A lantern's vent needs a cover that sheds rain, lets the hot gas out sideways and takes the pull of the carrying handle. Zero is the centre of the roof's upper face. The vent is 56 mm square. Two strips, 7 mm wide, offer flat heads at a height of 19 mm, from 11 to 24 mm either side of the centre. The handle's two lugs, 10 mm wide, lie against this part with their inner faces 38.5 mm either side of the centre, and each pulls up with 30 N. Rain slanting at up to 30 degrees from the vertical must not fall into the vent, and the way out should be larger than the vent itself. 50,000 a year, used outdoors.

The lugs fix the width at 77 mm, and I keep the cover square. A flat plate of that size would sit 19 mm above the roof and let in rain from atan(10.5/19) = 29 degrees, just too little. A skirt 7 mm deep brings that to atan(10.5/13) = 39 degrees.

The 13 mm left below the skirt gives the gas 4 x 77 x 13 = 4,000 mm², against 3,100 mm² of vent. Below its fold the skirt has 5.2 mm of flat height, on which the lugs are projection welded. It also turns the plate into a shallow channel, which stiffens it against the handle's pull.

It is 1 mm DC01, notched and folded in a progressive die, with the corners closed to 0.2 mm below the folds. A pinhole of about 0.8 mm stays at each corner of the top, over the roof and not over the vent. The cap is deburred, and powder coated after welding.

The model, in CadQuery:

```python
"""Cap, upside down: zero is the centre of its upper face, which sits 20 mm above the roof, and the skirt points to +z."""

import cadquery as cq

ROOF_SHEET = 1  # of roof and cap; the lantern hangs from them
ROOF_R = 0.8
SEAM = 0.2  # at the closed corners
CAP_SIDE = 77
CAP_SKIRT = 7
CAP_CLOSED = (ROOF_R - SEAM, ROOF_SHEET + ROOF_R)

side = CAP_SIDE
height = CAP_SKIRT
wings = CAP_CLOSED
sheet = ROOF_SHEET
radius = ROOF_R

wall, fold = (side - sheet) / 2, sheet + radius
outer, inner = side / 2, side / 2 - sheet
flat = side / 2 - fold


def channel(plane, wing):
    """Folded strip across the cap, its two skirts longer by wing at each end."""
    strip = (
        cq.Workplane(plane)
        .moveTo(-outer, height)
        .lineTo(-outer, fold)
        .tangentArcPoint((-flat, 0), relative=False)
        .lineTo(flat, 0)
        .tangentArcPoint((outer, fold), relative=False)
        .lineTo(outer, height)
        .lineTo(inner, height)
        .lineTo(inner, fold)
        .tangentArcPoint((flat, sheet), relative=False)
        .lineTo(-flat, sheet)
        .tangentArcPoint((-inner, fold), relative=False)
        .lineTo(-inner, height)
        .close()
        .extrude(flat, both=True)
    )
    skirts = (
        cq.Workplane(plane)
        .pushPoints([(-wall, (fold + height) / 2), (wall, (fold + height) / 2)])
        .rect(sheet, height - fold)
        .extrude(flat + wing, both=True)
    )
    return strip.union(skirts)


result = channel("XZ", wings[0]).union(channel("YZ", wings[1]))
```
